This block is the centre of a five-port air valve for 8 bar. A spool slides 5 mm each way along its axis, carrying seals of 15.3 mm free diameter at 9.5, 17.5 and 38 mm on both sides of the middle, and 14.9 mm guide collars. At rest the inner seals must shut the supply and the outer ones must vent both outlets; each open path needs 50 mm², the area of an 8 mm bore.

Supply and two exhausts (G1/2, seat 28 mm) go underneath, two G1/2 outlets on top. Neighbouring blocks of 38 x 58 mm meet it 45 mm from the middle, held by M4 screws that enter 8.1 mm, 14.5 mm sideways and 22 mm up or down from the axis, upper left and lower right as seen from either end. Users mount it with M4 screws from the side or from above. A 4 mm ball closes a blind front drilling 21.5 mm above the axis. 10,000 a year.

Large threads close to a sealing bore need pore-free metal, so the body is sawn from extruded 6061-T6 bar and machined, then anodised and painted.

The 15 mm bore presses each seal in by 0.15 mm. The outlets get 20 mm chambers with edges at 12 and 20 mm: both are 2.5 mm from a seal, so exhaust shuts and supply opens at about half stroke. Flanks of 45° with a 2 mm radius lead the seals back onto the lands. The other three ports have only 0.3 mm reliefs, ramped at 20° for assembly.

Windows of 14.5 x 6 mm give 79 mm². Port floors are flat and 20 mm deep, which leaves 1.5 mm over a land and 1.2 mm over a relief. Exhausts at 30.5 mm keep their seats within the end faces. The cross holes lie midway between ports, with 2.5 mm of wall to each thread. Cap screw holes are blind, tapped 9.5 mm deep.

CAD program (CadQuery, mm):

```python
"""Body."""

from math import copysign, isclose, radians, sin, tan
import cadquery as cq

HEIGHT, EDGE_R = 58, 1.2
WIDTH = 38
BODY_L = 90
END, SIDE, TOP = BODY_L / 2, WIDTH / 2, HEIGHT / 2
PORT_D, PORT_PITCH, PORT_CORE, TOP_MOUTH = 20.955, 1.814, 19, 23
PORT_THREAD, PORT_DEPTH, BOTTOM_MOUTH = 14.5, 20, 21.5
PORT_TAPPED = PORT_THREAD + 1.5 * PORT_PITCH  # full thread, and the lead of a form E tap
OUTLET_X, OUTLET_Y = 17, 2
EXHAUST_X, EXHAUST_Y = 30.5, 0.8  # set over, so that the seat clears the upright hole
TOP_PORTS = [(-OUTLET_X, OUTLET_Y), (OUTLET_X, -OUTLET_Y)]
BOTTOM_PORTS = [(-EXHAUST_X, EXHAUST_Y), (0, 0), (EXHAUST_X, -EXHAUST_Y)]  # seen from below
BORE = 15
CHAMBER_X, CHAMBER_L, CHAMBER_D, LAND_R = 16, 8, 20, 2  # 45 degree flanks; a seal first touches the radius at 19 degrees
CHAMBER_H = (CHAMBER_D - BORE) / 2
RELIEF_X, LEAD_H, LEAD_ANGLE = 28, 0.3, 20  # reliefs and ramps take the seals past the windows of 1, 3 and 5 at assembly
LEAD_L = LEAD_H / tan(radians(LEAD_ANGLE))
WINDOW_W, WINDOW_L, WINDOW_Z = 6, 14.5, 3
TOP_WINDOWS, BOTTOM_WINDOWS = [-CHAMBER_X, CHAMBER_X], [-RELIEF_X, 0, RELIEF_X]
MOUNT_D, CROSS_Z, CROSS_MOUTH, SINK_D = 4.5, -17.5, 7.5, 10
CROSS_MOUTH_L = 8
CROSS_HOLES = [(-EXHAUST_X / 2, CROSS_Z), (EXHAUST_X / 2, CROSS_Z)]  # midway between the ports, with 2.5 of wall to each
UPRIGHT_X, UPRIGHT_Y, SINK_L = 30.5, 15.5, 4  # clear of the cap screw's hole
UPRIGHTS = [(UPRIGHT_X, -UPRIGHT_Y), (-UPRIGHT_X, UPRIGHT_Y)]
BALL_D, BALL_SUNK, PLUG_Z, PLUG_MOUTH = 4, 2.1, 21.5, 5.4
PLUG_D, DRILL_POINT = 3.95, 118  # blind in this version
PLUG_TIP = BALL_SUNK + BALL_D / 2 / sin(radians(DRILL_POINT / 2))
SCREW_Y, SCREW_Z = 14.5, 22  # clear of exhausts and counterbores
SCREWS = [(-SCREW_Y, SCREW_Z), (SCREW_Y, -SCREW_Z)]
SCREW_D, SCREW_CORE, SCREW_THREAD, SCREW_DRILLED = 4, 3.3, 9.5, 10.6  # blind


def spool_bore():
    """The room of the spool bore, along x."""
    land = BORE / 2
    rooms = [(x, WINDOW_W / 2, LEAD_L, LEAD_H) for x in BOTTOM_WINDOWS] + [(x, CHAMBER_L / 2 - CHAMBER_H, CHAMBER_H, CHAMBER_H) for x in TOP_WINDOWS]
    points = [(-END, 0), (-END, land + LEAD_H), (LEAD_L - END, land)]
    for x, half, flank, depth in sorted(rooms):
        points += [(x - half - flank, land), (x - half, land + depth), (x + half, land + depth), (x + half + flank, land)]
    points += [(END - LEAD_L, land), (END, land + LEAD_H), (END, 0)]
    return (
        cq.Workplane("XY")
        .polyline(points)
        .close()
        .revolve(360, (0, 0, 0), (1, 0, 0))
        .edges("%CIRCLE")
        .filter(lambda e: isclose(abs(abs(e.Center().x) - CHAMBER_X), CHAMBER_L / 2, abs_tol=1e-6))
        .fillet(LAND_R)
    )


def drill_point(d):
    return d / 2 / tan(radians(DRILL_POINT / 2))


def drilling(d, depth):
    """The room that a twist drill leaves below z = 0."""
    return (
        cq.Workplane("XZ")
        .polyline([(0, 0), (0, -depth - drill_point(d)), (d / 2, -depth), (d / 2, 0)])
        .close()
        .revolve(360, (0, 0, 0), (0, 1, 0))
        .val()
    )


top = cq.Workplane("XY", origin=(0, 0, TOP))
bottom = cq.Workplane(cq.Plane(origin=(0, 0, -TOP), xDir=(1, 0, 0), normal=(0, 0, -1)))
front = cq.Workplane("XZ", origin=(0, -SIDE, 0))
ends = [
    cq.Workplane("YZ", origin=(END, 0, 0)),
    cq.Workplane(cq.Plane(origin=(-END, 0, 0), xDir=(0, -1, 0), normal=(-1, 0, 0))),
]
tap_hole = drilling(SCREW_CORE, SCREW_DRILLED)
plug_seat = drilling(PLUG_D, PLUG_TIP - drill_point(PLUG_D))

body = (
    cq.Workplane("YZ")
    .rect(WIDTH, HEIGHT)
    .extrude(END, both=True)
    .edges("|X")
    .fillet(EDGE_R)
    .cut(spool_bore())
)

for face, ports, windows, port_mouth in ((top, TOP_PORTS, TOP_WINDOWS, TOP_MOUTH), (bottom, BOTTOM_PORTS, BOTTOM_WINDOWS, BOTTOM_MOUTH)):
    body = body.copyWorkplane(face).pushPoints(ports).circle(PORT_CORE / 2).cutBlind(-PORT_DEPTH)
    body = body.copyWorkplane(face).pushPoints(ports).cskHole(PORT_D, port_mouth, 90, depth=PORT_TAPPED)
    body = (
        body.copyWorkplane(face)
        .pushPoints([(x, 0) for x in windows])
        .slot2D(WINDOW_L, WINDOW_W, 90)
        .cutBlind(WINDOW_Z - TOP)
    )

# counterbores, open to the sides
body = (
    body.copyWorkplane(top)
    .pushPoints([(x, copysign(SIDE, y)) for x, y in UPRIGHTS])
    .slot2D(2 * (SIDE - UPRIGHT_Y) + SINK_D, SINK_D, 90)
    .cutBlind(-SINK_L)
)
body = body.copyWorkplane(top).pushPoints(UPRIGHTS).hole(MOUNT_D)

body = body.copyWorkplane(front).pushPoints(CROSS_HOLES).cboreHole(MOUNT_D, CROSS_MOUTH, CROSS_MOUTH_L)

body = body.copyWorkplane(front).pushPoints([(0, PLUG_Z)]).cskHole(PLUG_D, PLUG_MOUTH, 90, depth=BALL_SUNK)
body = body.copyWorkplane(front).pushPoints([(0, PLUG_Z)]).cutEach(lambda loc: plug_seat.moved(loc), True)

for end in ends:
    body = body.copyWorkplane(end).pushPoints(SCREWS).hole(SCREW_D, SCREW_THREAD)
    body = body.copyWorkplane(end).pushPoints(SCREWS).cutEach(lambda loc: tap_hole.moved(loc), True)

result = body
```
